A loose hatch in the load deck of a delivery robot is lifted out by hand to reach the fuses. It weighs about 0.8 kg. Give it something to lift by that never catches on a load sliding across the deck.

The hatch is a 12 mm plastic board with a rubber mat 4 mm thick bonded on top. The board has an opening of 26.6 x 74.6 mm with 7.3 mm corners. The mat's opening above it is 30.6 x 78.6 mm with 9.3 mm corners. Nothing may stand above the mat, or reach more than 24 mm below the top of the board.

Dirt and small parts must not fall through into the electrics. Two or three fingers should find a hold. 120 a year.

Flush on top and closed below means a sunk cup, and lifting from a cup needs an edge to hook fingers under. That edge is an undercut, which a mould could form only with a moving core. Sintered in PA12 powder and dyed black, the pull has it for nothing.

A rim of 30 x 78 mm, 4 mm thick, lies in the mat's opening, level with its top, and rests 1.7 mm on the board all round, where it is bonded. The cup below is 26 x 74 mm and reaches 21 mm down, within the 24 mm allowed. Its walls and floor are 1.5 mm thick.

The finger ledge runs 54 mm along one long side, stands 4.5 mm out from the wall and is 2.5 mm thick. Its top is 1 mm below the mat. There are 20 mm under it for fingertips, and an opening 18.5 mm wide beside it to get in.

CAD program (CadQuery, mm):

```python
"""Hatch pull."""

import cadquery as cq

MAT_T = 4
PULL_L = 30
PULL_W = 78
PULL_LIP = 2
PULL_DEPTH = 21


def block(x, y, z, r=0):
    """A box between three pairs of limits, its upright edges rounded by r."""
    body = cq.Workplane("XY", origin=(x[0], y[0], z[0])).box(
        x[1] - x[0], y[1] - y[0], z[1] - z[0], centered=False
    )
    return body.edges("|Z").fillet(r) if r else body


def about(middle, size):
    return middle - size / 2, middle + size / 2


def span(size):
    return about(0, size)


length, width = PULL_L - 2 * PULL_LIP, PULL_W - 2 * PULL_LIP
result = (
    block(span(PULL_L), span(PULL_W), (0, MAT_T), 9)
    .union(block(span(length), span(width), (-PULL_DEPTH, 0), 7))
    .cut(block(span(length - 3), span(width - 3), (1.5 - PULL_DEPTH, MAT_T), 5.5))
    .union(block((-length / 2, -7), span(width - 20), (0.5, MAT_T - 1)))  # finger ledge
)
```
